A small servomotor sets the oil flow in a knee damper by turning a spool through 110°. Near one end the oil must pass almost freely; then it must be throttled finely down to nothing.

Heights from the sleeve's floor:
- hardened sleeve: 6.00 mm bore, 19.6 mm long;
- inlets: two opposed 2.5 mm ports at 3.6. The far one is fed through a second pair at 7.6, so oil must always get past the spool there;
- outlet: 4.2 mm, down through the floor, at low pressure;
- stop pin: 1.5 mm, at 16.4, straight above the far inlet, its tip 2.3 mm from the axis. It limits the turn and must keep the spool in;
- drive: a slot 1.59 mm wide, from 17.4 up.

Inlet pressure is 150 bar; the motor is rated at 0.03 N m. No oil may reach the motor. 2,000 a year, two per product.

Fed from one side, a 2.5 mm port at 150 bar would press the spool aside with 74 N. So the 2.5 mm port goes right through, and a groove of 3.8 mm diameter at 7.6 passes oil round to the far inlet. The side forces cancel. The oil leaves through a 3 mm axial bore.

Port against port closes after 49° (twice the arcsine of 1.25/3). Beyond that, two curved grooves 0.6 mm wide go on metering. They start 0.6 mm deep, 0.7 mm² together, and run out to nothing.

A second groove, drained through the axial bore, takes the leakage before it reaches the O-ring. The ring therefore sees low pressure and turns easily.

The top is a tang 1.56 mm thick. It enters the drive slot, strikes the stop pin at both ends of travel, and its shoulder is held under the pin.

The spool is turned and milled from 420 stainless, hardened, and ground to 5.984 mm.

The model, in FreeCAD:

```python
"""Valve spool, drawn fully open. The sleeve's floor lies at Z = 8.4, and the stop pin comes in from +Y. Oil enters by two opposed ports and leaves along the axis. The first 50 degrees shut the ports and set the swing; over the next 50
two tapered grooves meter the stance, from 0.7 mm2 evenly to nothing. A drained groove keeps the pressure off the seal."""

import math
import FreeCAD as App
import Part
from FreeCAD import Vector

VALVE_TURN = 110
SPOOL_D, SPOOL_Z, SPOOL_BORE, SPOOL_SEAL = 6, (8.5, 28), (3, 4.8), (4.4, 21, 1.3)  # the bore: d, depth; grooves: d, z, width
METER_D = 2.5
METER_Z = 12
BALANCE_GROOVE = (3.8, 15, 2)
DRAIN_GROOVE = (5, 18.9, 1.1)
DRAIN_D = 1
METER_GROOVE, METER_ARC, METER_CUTTER = 0.6, (70, 15), 8  # its width and greatest depth; the angles at which it is deepest and runs out
TANG_T = 1.56
TANG_Z = 24
O, Y, Z = Vector(0, 0, 0), Vector(0, 1, 0), Vector(0, 0, 1)


def turned(outline):
    """A body of revolution about Z. Points are (radius, height)."""
    points = [Vector(r, 0, z) for r, z in outline]
    return Part.Face(Part.makePolygon(points + points[:1])).revolve(O, Z, 360)


def drilled(z, d, depth, point=140):
    """The room that a drill leaves: depth is that of the full diameter."""
    tip = d / 2 / math.tan(math.radians(point / 2))
    return turned([(0, z), (d / 2, z), (d / 2, z + depth), (0, z + depth + tip)])


def groove_outline(r, floor_d, z, width):
    return [(r, z), (floor_d / 2, z), (floor_d / 2, z + width), (r, z + width)]


def slot_arc(path, width):
    """The face that a round cutter covers along a clockwise arc through three points."""
    arc = Part.Arc(*path).toShape().Curve
    centre, radius, r = arc.Center, arc.Radius, width / 2
    out = [(p - centre) * (1 / radius) for p in path]
    far = [centre + u * (radius + r) for u in out]
    near = [centre + u * (radius - r) for u in out]
    start = path[0] + Z.cross(out[0]) * r
    end = path[2] - Z.cross(out[2]) * r
    arcs = [Part.Arc(*far), Part.Arc(far[2], end, near[2]), Part.Arc(near[2], near[1], near[0]), Part.Arc(near[0], start, far[0])]
    return Part.Face(Part.Wire([a.toShape() for a in arcs]))


SPOOL_R = SPOOL_D / 2 - 0.008
SPOOL_GROOVES = (BALANCE_GROOVE, DRAIN_GROOVE, SPOOL_SEAL)
SPOOL = [(0, SPOOL_Z[0]), (SPOOL_R - 0.2, SPOOL_Z[0]), (SPOOL_R, SPOOL_Z[0] + 0.2), *[p for groove in SPOOL_GROOVES for p in groove_outline(SPOOL_R, *groove)],
         (SPOOL_R, SPOOL_Z[1]), (0, SPOOL_Z[1])]
METER_PATH = [App.Rotation(Z, METER_ARC[0] + share * (METER_ARC[1] - METER_ARC[0])).multVec(
    Vector((SPOOL_D + METER_CUTTER) / 2 - METER_GROOVE * (1 - share), 0, METER_Z - METER_GROOVE / 2)) for share in (0, 0.5, 1)]
TANG_ANGLE = 180 - VALVE_TURN / 2

spool = turned(SPOOL)
drain = DRAIN_GROOVE[1] + DRAIN_GROOVE[2] / 2
spool = spool.cut(drilled(SPOOL_Z[0], *SPOOL_BORE))
spool = spool.cut(drilled(SPOOL_Z[0], DRAIN_D + 0.2, drain + 0.7 - SPOOL_Z[0]))
for z, d in ((METER_Z, METER_D), (drain, DRAIN_D)):
    spool = spool.cut(Part.makeCylinder(d / 2, 2 * SPOOL_D, Vector(0, -SPOOL_D, z), Y))

meter = slot_arc(METER_PATH, METER_CUTTER).extrude(Z * METER_GROOVE)
flat = Part.makeBox(SPOOL_D, SPOOL_D, SPOOL_D, Vector(-SPOOL_D / 2, TANG_T / 2, TANG_Z))
for angle in (0, 180):
    spool = spool.cut(meter.rotated(O, Z, angle))
    spool = spool.cut(flat.rotated(O, Z, TANG_ANGLE + angle))

result = spool.removeSplitter()
Part.show(result)
```
